The flooded tail of a survey vehicle needs lift high up, to keep it upright. One block sits on each side, 12 a year in all.

Positions: X from the nose tip, Y from the centre line, Z from the axis.

- Each block gives at least 3 kg of lift in seawater, down to 300 m.
- It lies on a flat foam block whose top is at Z 175, from X 3,440 to 3,985.
- Two M10 rods stand at X 3,570 and 3,950, Y 92, and end at Z 253. Each takes a Ø40 × 2.5 washer and an 11.4 mm high lock nut above the block.
- Masts and their cables need the middle, out to Y 65.
- The skin's inside radius is 359 at X 3,440 and 289 at X 3,985, and bulges outward between them.

Lift must survive 3.0 MPa, so the block is rigid closed-cell PVC foam of 250 kg/m³, which works at 300 m and crushes at about 500.

Thickness follows from the rods. At 60 mm the top is at Z 235; washer and nut reach Z 249, inside the rod's 253.

In plan it is a trapezium. The inner edge runs at Y 70, clear of the masts. The outer edge tapers from Y 262 to 158, which leaves about 7 mm to the skin at the tightest top corner. A straight edge is enough, since the skin bulges away from it. The volume is about 4.55 litres, so the lift is 4.55 × (1.025 − 0.25) = 3.5 kg.

Both faces are flat and the Ø12 rod holes go straight through, so the same block turned over fits the other side. It is routed from slab, with 15 mm corners, and needs no mould.

CAD program (build123d, mm):

```python
"""Top tail foam. X and Y are as on the vehicle; Z 0 is the middle of the block's thickness, 205 above the vehicle's axis."""

from build123d import *

FOAM_LANE = 70
FOAM_ROD_Y = 92
TOP_FOAM_T = 60
TAIL_FOAM_X, TAIL_FOAM_Y, TAIL_ROD_X = (3440, 3985), ((348, 276), (308, 226), (262, 158)), (3570, 3950)
x = TAIL_FOAM_X
y = TAIL_FOAM_Y[2]
thick = TOP_FOAM_T
rods = TAIL_ROD_X
lane = FOAM_LANE

with BuildPart() as slab:
    with BuildSketch() as plan:
        Polygon((x[0], lane), (x[1], lane), (x[1], y[1]), (x[0], y[0]), align=None)
        fillet(plan.vertices(), 15)
    extrude(amount=thick / 2, both=True)
    for rod in rods:
        with Locations((rod, FOAM_ROD_Y)):
            Hole(12 / 2)

result = slab.part
```
